Cover for the suction fan's motor in a window robot. It must lead 4 l/s of air inward over the motor to cool it, then let it out at the top. Heights are above the glass, positions from the fan's axis, mm.

- Bracket below: top at 30, round spigot Ø83.6 and 1.5 high, guide vanes up to 36.9, fixings at (±33.6, ±33.6) for 2.9 screws.
- Motor: Ø28, top at 52, turning. Its four wires leave flat along the bracket toward +Y, 6.3 wide in all.
- Above: a ceiling at 45, which rises to 58 within 22 of the Y axis.
- Sideways: gear cases from x ±48.
- Three 1.8 battery wires cross over at x −25, along Y, and must not wander.

The air is damp and the pressure inside slight. 60,000 a year.

The ceiling decides the form: a low drum over the vanes, and a narrow turret where there is height for the motor. Moulded ABS, 1.8 mm thick, does both in one piece.

The drum's room is 84 mm across and fits over the spigot. Its roof lies 0.3 mm above the vanes, so the air follows them in toward the motor. The turret is 36 mm inside, which leaves nearly 4 mm round the motor for the air, and 2.2 mm above it.

Two windows, 20 mm wide, open the turret's side and roof from height 47 up, where the ceiling is high. Cutting through both lets cavity and core meet there, so no slide is needed.

A 2 mm flange with four ears takes the screws. A notch 7.6 mm wide lets the motor's wires out. Two combs on the drum, each with three barbed slots, hold the battery wires; they end at 42, under the low ceiling. Each slot is 1.9 mm wide under a neck of 1.5 mm, so over a closed roof the cavity's steel would tear off the barbs, 0.2 mm a side, as it lifts. A hole 1.9 x 4.2 mm through the drum's roof below each slot lets the core form the slot up to its neck, and still no slide is needed. The holes reach 0.1 mm past the comb at each end, so that the core's blades can taper where they slide past the cavity. The wires lie over these holes, so little air is lost.

CAD program (CadQuery, mm):

```python
"""Fan cover."""

from math import radians, tan
import cadquery as cq

WALL = 2
THIN = 1.8
RIB = 1.2
DRAFT = 1
QUARTERS = ((1, 1), (-1, 1), (-1, -1), (1, -1))
CLEAR = 3.2
POCKET_Z = 47
CHAMBER_D, CHAMBER_Z, AIR_SLOT_R = 84, 28, 37
FAN_SCREWS = [(33.6 * i, 33.6 * j) for i, j in QUARTERS]
FAN_BASE = CHAMBER_Z + WALL
DRUM_Z = 39
TURRET_D = 39.6
TURRET_Z = 56
WIRE_D = 1.8
COMB_HEIGHT = 3
COMB_BARB = 0.2
BATTERY_LEAD_X = -25
FAN_COMBS = (-24, 24)


def post(d, z0, z1, angle=0.6):
    """A round boss or core pin of diameter d at z0, which narrows toward z1."""
    top_r = d / 2 - abs(z1 - z0) * tan(radians(angle))
    return (
        cq.Workplane("XZ")
        .polyline([(0, z0), (d / 2, z0), (top_r, z1), (0, z1)])
        .close()
        .revolve(360, (0, 0, 0), (0, 1, 0))
    )


def comb(count, d):
    """Barbed fingers that hold so many wires, which run along Y."""
    r = d / 2 + 0.05
    side = [(r, 0), (r, d), (r - COMB_BARB, d + 0.3), (r + 0.1, COMB_HEIGHT)]
    gap = (
        cq.Workplane("XZ")
        .polyline(side + [(-x, z) for x, z in reversed(side)])
        .close()
        .extrude(3, both=True)
    )
    fingers = (
        cq.Workplane("XZ")
        .rect(count * (d + RIB) + RIB, COMB_HEIGHT, centered=(True, False))
        .extrude(2, both=True)
    )
    for k in range(count):
        fingers = fingers.cut(gap.translate(((k - (count - 1) / 2) * (d + RIB), 0, 0)))
    return fingers


def fan_flange(z):
    flange = post(CHAMBER_D + 2 * (WALL + 0.2), z, z + WALL, DRAFT)
    for x, y in FAN_SCREWS:
        flange = flange.union(post(9, z, z + WALL, DRAFT).translate((x, y, 0)))
    for x, y in FAN_SCREWS:
        flange = flange.cut(post(CLEAR, z, z + WALL, -DRAFT).translate((x, y, 0)))
    return flange


def fan_cover_room():
    return post(CHAMBER_D, FAN_BASE, DRUM_Z - THIN).union(
        post(TURRET_D - 2 * THIN, DRUM_Z - THIN, TURRET_Z - THIN)
    )


def lead_notch():
    return (
        cq.Workplane(origin=(0, (AIR_SLOT_R + CHAMBER_D) / 2, FAN_BASE))
        .rect(7.6, CHAMBER_D - AIR_SLOT_R)
        .extrude(5.5, taper=3)
    )


cover = (
    fan_flange(FAN_BASE)
    .union(post(CHAMBER_D + 2 * THIN, FAN_BASE, DRUM_Z))
    .union(post(TURRET_D, DRUM_Z, TURRET_Z))
    .faces(">Z")
    .edges()
    .fillet(1.5)
    .cut(fan_cover_room())
    .cut(lead_notch())
)

# Two exhaust windows
window = (
    cq.Workplane(origin=(0, (8 + TURRET_D) / 2, POCKET_Z))
    .placeSketch(cq.Sketch().rect(20, TURRET_D - 8).vertices().fillet(2))
    .extrude(TURRET_Z - POCKET_Z, taper=-3)
)
cover = cover.cut(window).cut(window.rotate((0, 0, 0), (0, 0, 1), 180))

# Holes through which the core forms the combs' slots up to their barbs; they outreach the combs, so that its blades can taper
slot, pitch = WIRE_D / 2 + 0.05, WIRE_D + RIB
spread = WALL * tan(radians(DRAFT))
cover = cover.cut(
    cq.Workplane(origin=(0, 0, DRUM_Z - WALL))
    .pushPoints([(BATTERY_LEAD_X + k * pitch, y) for y in FAN_COMBS for k in (-1, 0, 1)])
    .rect(2 * (slot + spread), 2 * (2.1 + spread))
    .extrude(WALL, taper=DRAFT)
)

# Combs for the battery's wires
for y in FAN_COMBS:
    cover = cover.union(comb(3, WIRE_D).translate((BATTERY_LEAD_X, y, DRUM_Z)))

result = cover
```
